We need the front half of a toy robot's left upper arm, a hollow limb that a child swings at the shoulder, for 100,000 robots a year. From the shoulder's axis, with x outward and the seam to the rear half through the axis, the torso's flank lies at x −18.5; a shoulder peg enters from there with a 15 mm square neck and a 19 mm square flange, 1.85 mm thick, whose face away from the torso is at x −13.5. Below, an elbow link 23 mm wide and 20 mm deep comes up to 16.5 mm under the axis, with an 8.5 mm fore-and-aft hole 23 mm under it; the rear half brings 7.8 mm screw sleeves at (0, −23) and (3, 4) that end 10.5 and 10 mm ahead of the seam, an armour plate has 2.9 mm pegs at (−4, 12) and (12, −4), and a hand 130 mm below can be pushed with 20 N or pulled with 90 N.

20 N on the hand is 2.6 N m at the shoulder, and it must reach the peg without slipping. So the inner flank has half of a square opening that closes on the peg's neck, and a rib behind the flange keeps the peg from sliding in. The two screws keep the halves from being prised apart.

The elbow link enters through a bevelled mouth in the bottom. The arm tapers toward its lower edge, and a lowest section 26.6 mm wide would leave the mouth's rim only 0.03 mm thick at the outer front corner and 0.9 mm on the inner side, just where the link bears when the hand is pushed sideways. So I make that section 28.6 mm wide, with 1.5 mm more outward and 0.5 mm more toward the torso. I ask the designers of the rear half and the armour to follow it by the same amounts, since the seam would otherwise have a step and the armour wouldn't seat. The rim is then 1.2 mm thick at its thinnest. That makes it mouldable, but not yet surely strong enough: the link pivots on the rear half's lower sleeve, so 20 N sideways on the hand, 107 mm under that sleeve, presses the rim, 8.5 mm under it, with 20 × 107 / 8.5 = 250 N. A pair of halves machined from ABS to this shape must therefore hold this push without a crack or a lasting bend before the mould is made; if they don't, the rim must be thicker still. The rear half's lower sleeve passes through the link's hole and lands on a 5 mm post in this half, so one screw closes the arm and pins the link, and a 90 N pull bears on the sleeve. A second post at (3, 4) closes the shoulder end. Both have pilot holes only, since the screws come from behind and leave the front plain.

I mould it in ABS with 2.2 mm walls and flanks that lean 2° for release. It is 56.5 mm tall and 22.5 mm deep, rounded toward the shoulder. Two 3 mm holes take the armour's pegs for solvent glue.

The part in build123d (millimetres):

```python
"""Left upper arm front."""

import math
from bisect import bisect
from functools import cache
from itertools import accumulate
from build123d import *

def both(points):
    """Corners on the +x side, followed by their mirror images."""
    return [*points, *((-p[0], *p[1:]) for p in reversed(points) if p[0])]


def rect(x0, x1, y0, y1, radius=0):
    return [(x0, y0, radius), (x1, y0, radius), (x1, y1, radius), (x0, y1, radius)]


WALL = 2.2
DRAFT, FINE_DRAFT, LEAN = 1, 0.6, 2  # degrees on ends, on bosses and ribs, and on the flanks of shells
NOTCH_DRAFT = 3  # of the flanks of deep notches and of what lies in them: the steel shuts along these too
TALL = 50  # higher than any shell
PLAY = 0.2
PEG_HOLE_D = 3
PEG_L = 4.5
PILOT_D, CLEAR_D, POST_D, WELL_D, TUBE_D = 1.9, 2.6, 5, 5.2, 7.8
WELL_FLOOR, SPIGOT, PILOT_L = 2, 1, 14
ARM_IN = -18
UPPER_ARM_FORM = [(-1, 0), (-1, 0.6, (0.1, 0.4)), (-0.8, 1, (0.6, 0.5)), (0.92, 1, (0.5, 0.95)), (1, 0.12, (0.05, 0.3)), (1, 0)]
UPPER_ARM_ROWS = [(-31.5, -13.5, 15.1, 13.5), (-26, -15, 16, 17.5), (-18, -17.7, 19, 20.8), (-8, ARM_IN, 21.5, 22.5), (6, ARM_IN, 22.8, 22), (16, ARM_IN, 20.5, 18.5), (22, -17.6, 15, 13), (25, -16.5, 5, 7)]  # the lowest leaves a rim of 1.2 round the elbow link's mouth
UPPER_ARM_SCREWS = [(0, -23, 9.5), (3, 4, 9)]
ARMOUR_PEGS = [(-4, 12), (12, -4)]
PEG_NECK = 15
ELBOW_D = 20
ELBOW_H = 11.5
ELBOW_BEVEL = 2.2


def tan(degrees):
    return math.tan(math.radians(degrees))


def outline(points, grow=0):
    """A face through corners (x, y) or (x, y, radius), with all sides moved outward by grow."""
    if sum(a[0] * b[1] - b[0] * a[1] for a, b in zip(points, [*points[1:], points[0]])) < 0:
        points = points[::-1]
    corners, edges = [], []
    for before, here, after in zip([points[-1], *points], points, [*points[1:], points[0]]):
        a, b = (Vector(here[:2]) - Vector(before[:2])).normalized(), (Vector(after[:2]) - Vector(here[:2])).normalized()
        turn = math.atan2(a.cross(b).Z, a.dot(b))
        out = Vector(a.Y + b.Y, -a.X - b.X).normalized()
        tip = Vector(here[:2]) + out * (grow / math.cos(turn / 2))
        radius = max(here[2] + grow * math.copysign(1, turn), 0.6) if here[2:] and here[2] else 0
        reach = radius * abs(math.tan(turn / 2))
        corners.append((tip - a * reach, tip - out * math.copysign(radius / math.cos(turn / 2) - radius, turn), tip + b * reach, radius))
    for (start, middle, end, radius), following in zip(corners, [*corners[1:], corners[0]]):
        if radius:
            edges.append(Edge.make_three_point_arc(start, middle, end))
        edges.append(Edge.make_line(end, following[0]))
    return Face(Wire(edges))


def block(points, z0, z1, draft=FINE_DRAFT, grow=0):
    """An outline, true to size at z0, raised to z1. It narrows on the way, or widens if draft is negative."""
    high = abs(z1 - z0)
    face = outline(points, grow + max(-high * tan(draft), 0))
    solid = Solid.extrude_taper(face, (0, 0, high), abs(draft)) if draft else Solid.extrude(face, (0, 0, high))
    base = z1 if draft < 0 else z0
    return (solid.mirror(Plane.XY) if base > min(z0, z1) else solid).translate((0, 0, base))


def pin(at, d, z0, z1, draft=0):
    """A round pin of diameter d at z0, up or down to z1; draft as for a block."""
    plane = Plane((at[0], at[1], z0), x_dir=(1, 0, 0), z_dir=(0, 0, math.copysign(1, z1 - z0)))
    high = abs(z1 - z0)
    return Solid.make_cone(d / 2, d / 2 - high * tan(draft), high, plane) if draft else Solid.make_cylinder(d / 2, high, plane)


def rib(x0, x1, y0, y1, z=0):
    """A rib from level z out to the shell's wall."""
    return block(rect(x0, x1, y0, y1), z, TALL, -FINE_DRAFT)


def section(form, row, tilt, lean, skirt):
    """One cross-section of a half shell. form: corners (across -1 to 1, height 0 to 1, share of its sides that is rounded)."""
    y, x0, x1, high, rake = row[:5]
    spots = []
    for across, up, *_ in form:
        x = (x0 + x1) / 2 + across * ((x1 - x0) / 2 - up * high * tan(lean))
        spots.append(Vector(x, y + rake * x + tilt * up * high, up * high))
    below = [a + (a - b) * (skirt / b.Z) for a, b in ((spots[0], spots[1]), (spots[-1], spots[-2]))]
    edges, last = [], below[0]
    for before, here, after, corner in zip(spots, spots[1:], spots[2:], form[1:]):
        share = corner[2] if corner[2:] else 0
        back, on = share if isinstance(share, tuple) else (share, share)
        start, end = here + (before - here) * back, here + (after - here) * on
        if (start - last).length > 1e-6:
            edges.append(Edge.make_line(last, start))
        if share:
            edges.append(Edge.make_bezier(start, here, end))
        last = end
    return Wire([*edges, Edge.make_line(last, below[1]), Edge.make_line(below[1], below[0])])


def along(rows):
    """Distance travelled from the first row to each."""
    return [0, *accumulate(math.hypot(b[0] - a[0], max(abs(q - p) for p, q in zip(a[1:4], b[1:4]))) for a, b in zip(rows, rows[1:]))]


def faired(rows, count):
    """Rows at even steps, on curves that pass through the given ones without overshooting them."""
    run = along(rows)
    rates = [[(q - p) / (t - s) for p, q in zip(a, b)] for a, b, s, t in zip(rows, rows[1:], run, run[1:])]
    slopes = [rates[0], *([2 * p * q / (p + q) if p * q > 0 else 0 for p, q in zip(a, b)] for a, b in zip(rates, rates[1:])), rates[-1]]
    out = []
    for i in range(count):
        s = run[-1] * i / (count - 1)
        k = min(bisect(run, s), len(rows) - 1) - 1
        h = run[k + 1] - run[k]
        t = (s - run[k]) / h
        out.append([(1 + 2 * t) * (1 - t) ** 2 * a + t * (1 - t) ** 2 * h * p + t * t * (3 - 2 * t) * b + t * t * (t - 1) * h * q
                    for a, b, p, q in zip(rows[k], rows[k + 1], slopes[k], slopes[k + 1])])
    return out


def sunk(rows, inset, ruled):
    """The rows of the surface that lies inset under the given one, both ends included."""
    out = []
    for k, row in enumerate(rows):
        a, b = rows[max(k - 1, 0)], rows[min(k + 1, len(rows) - 1)]
        slopes = [way * (b[i] - a[i]) / (b[0] - a[0]) for i, way in ((1, -1), (2, 1), (3, 1))]
        mean = 0 if ruled else sum(slopes) / 3
        shift = inset * mean / math.hypot(1, mean)
        moves = [s * shift - inset * math.hypot(1, s) for s in slopes]
        out.append([row[0] + shift, row[1] - moves[0], row[2] + moves[1], row[3] + moves[2], *row[4:]])

    def at(y):
        k = min(max(bisect([r[0] for r in out], y), 1), len(out) - 1)
        t = min(max((y - out[k - 1][0]) / (out[k][0] - out[k - 1][0]), 0), 1)
        return [y, *(p + t * (q - p) for p, q in zip(out[k - 1][1:], out[k][1:]))]

    low, high = rows[0][0] + inset, rows[-1][0] - inset
    return [at(low), *(r for r in (out[1:-1] if ruled else out) if low + 0.4 < r[0] < high - 0.4), at(high)]


def shell(form, rows, inset=0, ruled=False, lean=LEAN, count=14):
    """Half a body, lofted along Y through rows (y, x0, x1, height, rake of the section, sizes for the form). It reaches a little below the parting."""
    rows = [[*row, 0] if len(row) < 5 else list(row) for row in rows]
    if inset:
        rows = sunk(rows if ruled else faired(rows, 2 * count), inset, ruled)
    if not ruled:
        rows = faired(rows, count)
    tilts = [tan(DRAFT) * (1 - 2 * k / (len(rows) - 1)) for k in range(len(rows))]
    return Solid.make_loft([section(form(*row[5:]) if callable(form) else form, row, tilt, lean, 1.5 + inset / 4) for row, tilt in zip(rows, tilts)], ruled)


def level(body, at):
    """Height of a body's upper face over a point of the parting."""
    return max(point.Z for point, _ in body.find_intersection_points(Axis((at[0], at[1], 0), (0, 0, 1))))


def hollowed(skin, room, fittings=()):
    """What lies above the parting of a skin, less its room, in which the fittings are left standing."""
    with BuildPart() as hollow:
        add(room)
        for fitting in fittings:
            add(fitting, mode=Mode.SUBTRACT)
    with BuildPart() as half:
        add(skin)
        split(bisect_by=Plane.XY)
        add(hollow.part, mode=Mode.SUBTRACT)
    return half.part


def posts(screws, z1=TALL):
    return [pin(screw, POST_D, screw[2], z1, -FINE_DRAFT) for screw in screws]


def pilots(screws, room):
    """Pilot holes, cored down to the wall."""
    return [pin(s, PILOT_D, s[2], min(round(level(room, s), 1) - 0.2, s[2] + PILOT_L), FINE_DRAFT) for s in screws]


def tubes(screws, z1=TALL):
    """Sleeves that reach across the parting to the posts of the other half."""
    return [pin(screw, TUBE_D, -screw[2] - SPIGOT, z1, -FINE_DRAFT) for screw in screws]


def wells(screws):
    """In each sleeve: a socket for the post, a floor with the screw's hole, and the well for head and driver."""
    return [cut for s in screws for cut in (pin(s, WELL_D, WELL_FLOOR - s[2], TALL, -FINE_DRAFT), pin(s, CLEAR_D, -s[2] - 0.5, WELL_FLOOR - s[2] + 0.5), pin(s, POST_D + PLAY, -s[2], -s[2] - 2 * SPIGOT, -10))]


def screwed_half(skin, room, screws, heads, fittings=(), ports=()):
    """A half shell with its screw bosses: the wells if it takes the heads, else the posts."""
    with BuildPart() as half:
        add(hollowed(skin, room, [tubes(screws) if heads else posts(screws), *fittings]))
        for boss in tubes([s for s in screws if s[2] > -SPIGOT], 0) if heads else posts([s for s in screws if s[2] < 0], 0):
            add(boss)
        add(wells(screws) if heads else pilots(screws, room), mode=Mode.SUBTRACT)
        for port in ports:
            add(port, mode=Mode.SUBTRACT)
    return half.part


def peg_holes(points, skin):
    return [pin(at, PEG_HOLE_D, round(level(skin, at)) - PEG_L - 1, round(level(skin, at)) + 3) for at in points]


@cache
def upper_arm_skin(inset=0):
    return shell(UPPER_ARM_FORM, UPPER_ARM_ROWS, inset, count=16)


def upper_arm_ports():
    """The square for the shoulder peg, the mouth for the elbow link, and the armour's holes."""
    neck, bottom = PEG_NECK / 2 + 0.15, UPPER_ARM_ROWS[0][0]
    x, z = ELBOW_H + 0.2, ELBOW_D / 2 + 0.15
    corner = z - ELBOW_BEVEL + 0.1
    mouth = Face(Wire.make_polygon([(px, bottom - 3, pz) for px, pz in both([(x + (corner + 1) * tan(NOTCH_DRAFT), -1), (x, corner), (x - ELBOW_BEVEL + 0.1, z)])]))
    return [block(rect(ARM_IN - 2, ARM_IN + WALL + 0.5, 0.1 - neck, neck - 0.1), neck, -1, -NOTCH_DRAFT), Solid.extrude(mouth, (0, 11, 0)), *peg_holes(ARMOUR_PEGS, upper_arm_skin())]


@cache
def upper_arm_half(half):
    behind = ARM_IN + WALL + 2.5
    with BuildPart() as arm:
        add(screwed_half(upper_arm_skin(), upper_arm_skin(WALL), UPPER_ARM_SCREWS, half == "back", [rib(behind, behind + 1.2, -6, 6)]))
        square, mouth, *holes = upper_arm_ports()
        add([square, *holes], mode=Mode.SUBTRACT)
        add(mouth.cut(*(tubes if half == "back" else posts)(UPPER_ARM_SCREWS)), mode=Mode.SUBTRACT)
    return arm.part


result = upper_arm_half('front')
```
